An orchard vehicle carries a 58 kg battery low on each flank. Design the tray and side walls that enclose one. Datum: middle of the underside, x outward, y along the vehicle.

- Battery: 690 long in y, 280 wide, 345 high, its middle at x = 10, sealed to IP67.
- It rests through this part on two 40 mm wide brackets at y = -80 and 300. M10 bolts rise through them into the battery at x = ±100.
- Two cable glands M20 on the inner side, at y = 130 and 180, height 260, opposite the battery's two terminals, which stand out 20 mm.
- A master switch for a 22 mm hole on the outer side, at y = 0, height 62, reaching 50 mm inward.
- Separate end plates and a lid close it.
- Room: a frame rail at x = -222, its top at height 80; 390 mm height with the lid.
- Rain, mud and hose water must not stay inside.
- 80 a year.

The battery's own case is stiff and is bolted straight through to the brackets, so this part carries little more than itself. Mild steel sheet of 2 mm is enough. At 80 a year I laser-cut the blank and fold two sides up, which makes a U 436 wide, 760 long and 380 high without a weld.

The width leaves 86 mm beside the battery on the inner side, of which the terminals take 20 mm and leave 66 mm for glands and cable bends, and 66 mm on the outer side. The switch reaches 50 mm in from the outer face and stays 18 mm clear of the battery. Above the battery, 33 mm remain.

Water gets in, so the floor has six 16 mm drains at x = ±190, outside the battery's footprint, at both ends and in the middle under the switch. Since the battery is sealed, the outer wall can have two large windows with 15 mm corners, which leave its case open to the air.

The model, in build123d:

```python
"""Battery housing. Drawn with x across: the windows are on the +x side."""

import math
from build123d import *

HOUSING_L = 760
HOUSING_W = 436
HOUSING_H = 380
HOUSING_T = 2
WINDOW_Z, WINDOW_OUT, WINDOW_IN, ISOLATOR_Z = (95, 355), 335, (120, 180), 62
BATTERY_BOLT_X = (-80, 300)
BATTERY_BOLT_Y = (-100, 100)
DRAIN_D, DRAINS = 16, [(x, y) for x in (-190, 190) for y in (-360, 0, 360)]  # beside the battery, at both ends and under the master switch
TERMINAL_X = (130, 180)
TERMINAL_Z = 260
CLEAR = {3: 3.2, 5: 5.5, 6: 6.6, 8: 9, 10: 11, 12: 13, 14: 15.5, 16: 17.5}
X, Y, Z = Vector(1, 0, 0), Vector(0, 1, 0), Vector(0, 0, 1)
LOW = (Align.CENTER, Align.CENTER, Align.MIN)
SIDES = {-1: "left", 1: "right"}


def polar(r, angle, centre=(0, 0)):
    return centre[0] + r * math.cos(math.radians(angle)), centre[1] + r * math.sin(math.radians(angle))


def on(origin, z=Z, x=None):
    """A place with its z and x along these directions."""
    z = Vector(z)
    return Plane(origin, x_dir=x if x is not None else (Y if abs(z.X) > 0.9 else X), z_dir=z).location


def outline(*corners, plane=Plane.XY):
    """A closed sketch through (x, y) or (x, y, corner radius)."""
    with BuildSketch(plane, mode=Mode.PRIVATE) as sketch:
        Polygon(*[c[:2] for c in corners], align=None)
        for x, y, radius in (c for c in corners if len(c) > 2):
            fillet(sketch.vertices().sort_by_distance((x, y))[0], radius)
    return sketch.sketch


def oblong(x0, x1, y0, y1, radius=0, plane=Plane.XY):
    return outline(*[(x, y, radius) if radius else (x, y) for x, y in ((x0, y0), (x1, y0), (x1, y1), (x0, y1))], plane=plane)


def bend_section(plane, thick, radius, angle, straight):
    """A bend that leaves the edge of a sheet, and the straight beyond it."""
    inner, outer = [[polar(r, a - 90, (0, thick + radius)) for a in (0, angle / 2, angle)] for r in (radius, radius + thick)]
    with BuildSketch(plane, mode=Mode.PRIVATE) as sketch:
        with BuildLine():
            ThreePointArc(*outer)
            Polyline(outer[2], polar(straight, angle, outer[2]), polar(straight, angle, inner[2]), inner[2])
            ThreePointArc(*inner)
            Line(inner[0], outer[0])
        make_face()
    return sketch.sketch


def flange(a, b, thick, height, radius=None, angle=90):
    """Folds a flange up from the edge a to b of a sheet that lies left of it, to that height over the sheet's underside."""
    radius, along = radius or thick, Vector(b) - Vector(a)
    plane = Plane(Vector(b), x_dir=along.cross(Z), z_dir=-along)
    extrude(bend_section(plane, thick, radius, angle, height - radius - thick), along.length, dir=-along)


def channel(half, y0, y1, thick, height, radius=None):
    """A sheet with flanges folded up at x = -half and half."""
    x = half - thick - (radius or thick)
    extrude(oblong(-x, x, y0, y1), thick)
    flange((x, y0), (x, y1), thick, height, radius)
    flange((-x, y1), (-x, y0), thick, height, radius)


def cut(sketch, reach=3000):
    extrude(sketch, reach, both=True, mode=Mode.SUBTRACT)


def rounds(points, d, length, place=Location(), mode=Mode.ADD):
    with Locations(*[place * Pos(x, y) for x, y in points]):
        Cylinder(d / 2, length, align=LOW, mode=mode)


def holes(points, d, depth=100, place=Location()):
    """Holes from the place's plane along its z."""
    rounds(points, d, depth, place, Mode.SUBTRACT)


with BuildPart() as housing:
    channel(HOUSING_W / 2, -HOUSING_L / 2, HOUSING_L / 2, HOUSING_T, HOUSING_H)
    for s in SIDES:
        window = outline((s * WINDOW_IN[0], WINDOW_Z[0], 15), (s * WINDOW_OUT, WINDOW_Z[0], 15), (s * WINDOW_OUT, WINDOW_Z[1], 15), (s * WINDOW_IN[1], WINDOW_Z[1], 15), plane=Plane.YZ.offset(HOUSING_W / 2))
        cut(window, 10)
    holes([(0, ISOLATOR_Z)], 22.3, HOUSING_W, on((0, 0, 0), X))
    holes([(x, TERMINAL_Z) for x in TERMINAL_X], 20.2, HOUSING_W / 2, on((-HOUSING_W / 2, 0, 0), X))
    holes([(y, x) for x in BATTERY_BOLT_X for y in BATTERY_BOLT_Y], CLEAR[10], HOUSING_T)
    holes(DRAINS, DRAIN_D, HOUSING_T)

result = housing.part
```
